- Fixed cross-axle in a circuit breaker's spring mechanism. It carries two small levers and a rubber buffer, and ties two side plates together.
- Datum: middle between the plates, x to the right. The plates are 95 mm apart inside and 5 mm thick, with 8.5 mm bores. Both ends can be reached from outside.
- Bushes and a spacing sleeve with 12 mm bores fill x = -47.5 to 5. The levers swing up to 18° and load the axle with about 270 N.
- The buffer, 24 mm outside and 10 mm bore, fills x = 17.5 to 47.5 and must not rattle.
- A thrown latch strikes the buffer around x = 29.5 with an estimated 5 kN, up to 10,000 times.
- Indoors, -25 to +40 °C, greased; 1,500 a year.

The buffer's blow governs. Taken as a point load on simple supports, 5 kN at x = 29.5 bends the 10.4 mm section with about 73 N m, or 660 MPa. Mild steel would yield, and so would annealed 42CrMo4, so the axle is turned from 42CrMo4 quenched and tempered, which yields at about 900 MPa in this size.

The buffer's seat is 10.4 mm for a 10 mm bore, so the rubber grips it. Beside it a 15 mm collar holds the bushes in place. The corner between collar and seat has a 1.2 mm radius, which ends where the buffer begins.

The bushes run on 11.93 mm, which allows for a lined bush closing in when pressed. Spigots of 8.46 mm enter the plates, so the bores take the blow and not the end bolts. They are 4 mm long in 5 mm plates, so the bolts clamp each plate against its shoulder. Both ends are tapped M6, 14 mm deep.

CAD program (build123d, mm):

```python
"""Latch axle."""

import math
from build123d import *

RUN = 0.04  # off a journal
PRESS = 0.03  # on a pressed seat
BUSHED = RUN + PRESS  # off a journal whose bronze bush closes in as it is pressed
END_PLAY = 0.2
LEAD_IN, EDGE = 0.5, 0.3  # chamfers: the default in stepped(), and the one on this axle's ends
TAP_DRILL = {3: 2.5, 4: 3.3, 5: 4.2, 6: 5, 8: 6.8, 25: 23.5}
BLIND_THREAD, DRILL_POINT = {4: (9, 11), 6: (14, 17), 8: (20, 24)}, 140  # depth of the thread and of the drilled hole, and the angle in which it ends
CLOSING_BUSH = (12, 14, 10, 0.6)
INNER = 47.5
BUFFER_SEAT = 10.4
AXLE_SPIGOT = (8.5, 4)
LATCH_BUFFER = (24, 30)
LATCH_BUFFER_X, AXLE_FILLET = INNER - LATCH_BUFFER[1], 1.2  # the latch axle's shoulder is rounded beside its buffer
INTERLOCK_RIM = (22, 5)


def tapped_hole(d, mouth, inward):
    (threaded, drilled), core = BLIND_THREAD[d], TAP_DRILL[d] / 2
    with BuildSketch(Plane(mouth, x_dir=inward, z_dir=(0, 0, 1))) as section:
        Polygon((0, 0), (0, d / 2), (threaded, d / 2), (threaded, core), (drilled, core), (drilled + core / math.tan(math.radians(DRILL_POINT / 2)), 0), align=None)
    revolve(section.sketch, Axis(mouth, inward), mode=Mode.SUBTRACT)


def tapped_ends(d, span):
    for x, inward in zip(span, (1, -1)):
        tapped_hole(d, (x, 0, 0), (inward, 0, 0))


def rims(piece, d, *faces):
    """The round edges of this diameter at these x."""
    return piece.edges().filter_by(GeomType.CIRCLE).filter_by(lambda edge: any(math.dist((2 * edge.radius, edge.arc_center.X), (d, x)) < 0.001 for x in faces))


def stepped(start, *steps, hole=0, lead_in=LEAD_IN):
    """Half the section of a turned piece on the x axis; a step is its diameter and the x at which it ends."""
    corners, x = [(start, hole / 2)], start
    for d, end in steps:
        corners += [(x, d / 2), (end, d / 2)]
        x = end
    with BuildSketch() as section:
        Polygon((x, hole / 2), *dict.fromkeys(corners[::-1]), align=None)
        if lead_in:
            chamfer([section.vertices().group_by(Axis.X)[k].sort_by(Axis.Y)[-1] for k in (0, -1)], lead_in)
        if lead_in and hole:
            chamfer(section.vertices().group_by(Axis.Y)[0], EDGE)
    return section.sketch


spigot, end, shoulder = AXLE_SPIGOT[0] - RUN, INNER + AXLE_SPIGOT[1], LATCH_BUFFER_X - AXLE_FILLET
with BuildPart() as axle:
    revolve(stepped(-end, (spigot, -INNER), (CLOSING_BUSH[0] - BUSHED, INTERLOCK_RIM[1] + END_PLAY / 2), (15, shoulder), (BUFFER_SEAT, INNER), (spigot, end), lead_in=EDGE), Axis.X)
    fillet(rims(axle, BUFFER_SEAT, shoulder), AXLE_FILLET)
    tapped_ends(6, (-end, end))

result = axle.part
```
